Two small thrusters hang on the outside of a robot's spherical bowl. Each needs a mount that stays on the bowl for good while the thruster can be unbolted.

- Bowl: 316 stainless, 1.5 mm thick, outside radius 222 mm. It must not be pierced.
- The propeller axis passes 264.5 mm from the bowl's centre.
- The thruster ends in a fork towards the bowl. Its slot is 4.3 mm wide and 54 mm long, with its floor 30 mm from the propeller axis and its cheeks ending at 39.3 mm.
- Two M3 bolts cross the fork 35 mm from the axis, 15 mm each side of the middle.
- Thrust is 15 N, reversing, along the slot. A 3 g knock on the 0.3 kg thruster adds 9 N sideways.
- Always under sewage. Ten a year.

A flat blade standing on the bowl fills the fork and takes thrust edgeways. It is 4 mm plate, which leaves 0.3 mm of play in the slot. Being 316 like the bowl, it can be welded on without a hole or a dissimilar joint.

The laser cuts its inner edge to the bowl's 222 mm radius, so the weld gap stays even over the 48 mm length. The blade stands 12 mm out at its middle and stops 0.5 mm short of the slot's floor. Between the cheeks and the bowl 3.2 mm stays open, room for a 2 mm fillet weld along each side.

Loads are small: 9 N sideways at 42.5 mm is 380 N mm, or 3 MPa in the plate. The length serves the two bolts, and leaves 7 mm of metal between each hole and the blade's end. Those 3.4 mm holes are drilled for a clean bolt fit.

CAD program (build123d, mm):

```python
"""Thruster foot."""

from build123d import *

CLEAR = {2: 2.4, 2.5: 2.9, 3: 3.4, 4: 4.5, 5: 5.5}
SHELL_R = 222  # bowl, outside
THRUSTER_R = 264.5
FOOT_T = 4
FOOT_L = 48
FOOT_X = 30.5
FOOT_BOLTS = [(35, -15), (35, 15)]


def through_holes(points, d):
    with Locations(*points):
        Cylinder(d / 2, 200, mode=Mode.SUBTRACT)


with BuildPart() as foot:
    with BuildSketch():
        with Locations((FOOT_X, 0)):
            RectangleRounded(30, FOOT_L, 2, align=(Align.MIN, Align.CENTER))
        with Locations((THRUSTER_R, 0)):
            Circle(SHELL_R, mode=Mode.SUBTRACT)
    extrude(amount=FOOT_T)
    through_holes(FOOT_BOLTS, CLEAR[3])

result = foot.part
```
